Each of a drone's four lift motors sits on the end of a detachable arm, so 480 arms are needed a year. Measured from the rotor's axis, the motor's clamp grips a 31.75 mm diameter from 24 to 46 mm. The socket's mouth is at 160 mm and its connector at 240 mm; its bore is 31.8 mm, and the arm must slide in by hand without rattling. A 6 mm spring button inside the arm locks it from above at 182 mm. At the inner end, a 10 mm long plug holder is kept by a 3 mm pin from below. Three motor wires run inside. The rotor lifts with up to 85 N, outdoors in all weathers.

Wires inside, a clamp at one end and a sliding fit at the other all call for a round tube. I use 6061-T6, 31.75 mm across with a 0.9 mm wall, which leaves a 29.95 mm bore for the wires.

Bending is greatest at the socket's mouth: 85 N x 160 mm = 13.6 N m, or about 21 MPa on a section modulus of 635 mm³. Yield is near 275 MPa, so the wall is there for stiffness and handling.

Drawn tube varies too much for a sliding fit, so the last 81 mm are turned to 31.7 mm, 0.1 mm under the bore. A 0.3 mm chamfer leads the end in. Turning takes only 0.05 mm off the diameter, though: a tube drawn 0.1 mm under size would stay at 31.65 mm, 0.15 mm under the bore, and could rattle. So each cut length is gauged before turning, and only those that measure at least 31.75 mm all round and all along that end are used. Some will fall short, so more tube must be bought than the arms take up.

The arm is 215.4 mm long and stops 0.6 mm short of the connector's face, so the button always reaches its hole. That hole is 6.1 mm, through the top wall only. The 3 mm pin hole is opposite, 5 mm from the end.

The model, in FreeCAD:

```python
"""Arm. Along z from the motor's end, which lies 24 mm from the rotor's axis; -x is up."""

import FreeCAD as App
import Part
from FreeCAD import Vector

ARM_D, ARM_WALL = 31.75, 0.9
ARM_START, ARM_BUTTON, ARM_END = 24, 182, 240  # from the rotor's axis
ARM_END_ROOM = 0.6  # the button finds its hole before the arm meets the bottom of its socket
ARM_LENGTH = ARM_END - ARM_END_ROOM - ARM_START
ARM_SPIGOT_D, ARM_SPIGOT_LENGTH, ARM_EDGE = 31.7, 81, 0.3  # the turned end that slides in the socket; gauge the tube there first, and use it only from 31.75 up
ARM_PLUG = 10
BUTTON_HOLE = 6.1
HOLDER_PIN = (3, 5)


def turned(*points):
    """Half section of a piece that is round about z, from (radius, z) corners."""
    corners = [Vector(0, r, z) for r, z in points]
    return Part.Face(Part.makePolygon(corners + corners[:1]))


# holes are (z, angle, diameter), through one wall
HOLES = [(ARM_BUTTON - ARM_START, 180, BUTTON_HOLE), (ARM_LENGTH - ARM_PLUG / 2, 0, HOLDER_PIN[0])]

r, shoulder = ARM_SPIGOT_D / 2, ARM_LENGTH - ARM_SPIGOT_LENGTH
bore = ARM_D / 2 - ARM_WALL
arm = turned(
    (bore, 0),
    (ARM_D / 2, 0),
    (ARM_D / 2, shoulder),
    (r, shoulder),
    (r, ARM_LENGTH - ARM_EDGE),
    (r - ARM_EDGE, ARM_LENGTH),
    (bore, ARM_LENGTH),
).revolve(Vector(0, 0, 0), Vector(0, 0, 1), 360)

for z, angle, hole in HOLES:
    drill = Part.makeCylinder(hole / 2, ARM_D, Vector(0, 0, z), Vector(1, 0, 0))
    arm = arm.cut(drill.rotated(Vector(0, 0, 0), Vector(0, 0, 1), angle))

result = arm
Part.show(result)
```
